- Carries the magnet of a small outer-rotor motor, closes its flux and passes the torque to a plastic impeller.
- Datum: the face of the brass bush on which the cup sits; outward is positive.
- Bush shank Ø3.8 passes through and is riveted over.
- Magnet ring 19.95 outside, 18 bore, 7 long, four poles, glued in. It must cover a core that lies from −6.7 to −2.7.
- Flux 11.7 µWb a pole; half returns each way round.
- Coil ends reach −0.5; board parts reach −8.9 and must stay clear, also when the rotor moves 0.3 inward.
- The impeller, moulded over the outside, has a Ø23 hub and needs three Ø2 keys at radius 6.
- 9,500 rpm, humid air, 0 to 60 °C.
- Two a fan: 600,000 a year.

Flux and volume both point to a drawn cup of soft steel: DC01, 0.5 mm thick, zinc plated against damp.

It is 21 mm outside and 20 inside, which gives the magnet 0.05 mm on diameter for glue. The depth is 8.6 mm overall. Half a pole's flux through that wall is 5.85 µWb / (0.5 × 8.6 mm²), about 1.4 T, which this steel carries.

The inside bend radius is 1 mm, two thicknesses, so the sheet draws without tearing. The same bend stops the magnet 0.8 mm short of the floor, so no separate shoulder is needed. The rim then stands 0.3 mm past the magnet and 0.8 mm from the board's parts, or 0.5 after a push.

The Ø3.8 centre hole and three Ø2 key holes are pierced after the draw, which would otherwise pull them out of place.

The model, in CadQuery:

```python
"""Rotor cup. Outward is +z; the brief's datum, the bush's face, lies at z = CUP_FLOOR = 13.5."""

from math import cos, radians, sin
import cadquery as cq

GATE_R = 6
GATE_ANGLE = 72
CUP_D, CUP_T, CUP_RIM, CUP_TOP, CUP_BEND_R = 21, 0.5, 5.4, 14, 1
PEG_D = 2
CUP_FLOOR = CUP_TOP - CUP_T
SHANK_D = 3.8


def polar(r, angle):
    return r * cos(radians(angle)), r * sin(radians(angle))


PEGS = [polar(GATE_R, GATE_ANGLE + 60 + 120 * k) for k in range(3)]


def cup_body(less=0.0):
    """All that the cup's outside encloses, or with less = CUP_T its inside."""
    return (
        cq.Workplane("XY", origin=(0, 0, CUP_RIM))
        .circle(CUP_D / 2 - less)
        .extrude(CUP_TOP - less - CUP_RIM)
        .faces(">Z")
        .edges()
        .fillet(CUP_BEND_R + CUP_T - less)
    )


holes = (
    cq.Workplane("XY", origin=(0, 0, CUP_FLOOR))
    .circle(SHANK_D / 2)
    .pushPoints(PEGS)
    .circle(PEG_D / 2)
    .extrude(CUP_T)
)

cup = cup_body().cut(cup_body(CUP_T)).cut(holes)

result = cup
```
